A wrist joint's plastic lid closes on a metal housing, and the seam must keep out dust and splashes (IP54). Please design the seal.

The housing is a barrel 75 mm across, cut off by a flat plane that slopes by 22°. A lip, 3 mm high, rises inside the rim; measured in the sloping plane it is about 70.6 by 76.1 mm. The closed lid leaves a gap of 1.3 mm above the rim, outside the lip. Only three M3 screws hold the lid, at 0.4 Nm, so the seal must not push hard or bow it. It has to stay on the housing while the lid is off, and shouldn't stick out past the barrel. 9,000 a year.

A slanting cut through a round barrel is an ellipse, but it is still flat. So the seal can be punched from sheet and needs no mould.

In place, its outline is the barrel's, stretched by 1 / cos 22° = 1.079 one way: 75 by 80.9 mm. It is punched 2% smaller, at 73.5 by 79.3 mm. The inside is 69 by 74.4 mm, smaller than the lip, so that the gasket is stretched round the lip and needs no adhesive. That leaves a band 2.25 mm wide at its narrowest.

Punched at the barrel's full size, the inside would be 70.4 by 75.9 mm, and the stretch only 0.2 mm, or 0.3%. Punched foam can vary by 0.5 mm, so some gaskets would sit loose and drop off an open wrist. At 2% less, the stretch is 1.6 mm, and the loosest gasket still has 1.1 mm. Stretched round the lip, it comes back to about the barrel's outline.

The sheet is 2 mm thick, and the 1.3 mm gap squeezes it by 35%. Solid rubber squeezed that far would bow the lid between three small screws. Closed-cell foam yields easily, takes up the unevenness of a moulded lid, and doesn't soak up water.

CAD program (CadQuery, mm):

```python
"""Small lid gasket."""

import math
import cadquery as cq

GASKET_T = 2
GASKET_W = 2.3
GASKET_PUNCHED = 0.98  # of its size in place: it is stretched round the housing's lip


class Small:
    """The three wrists: gear size 14."""
    r = 37.5
    slope = 22


s = Small

stretch = 1 / math.cos(math.radians(s.slope))
outer, inner = GASKET_PUNCHED * s.r, GASKET_PUNCHED * (s.r - GASKET_W)

result = (
    cq.Workplane("XY")
    .ellipse(outer * stretch, outer)
    .ellipse(inner * stretch, inner)
    .extrude(GASKET_T)
)
```
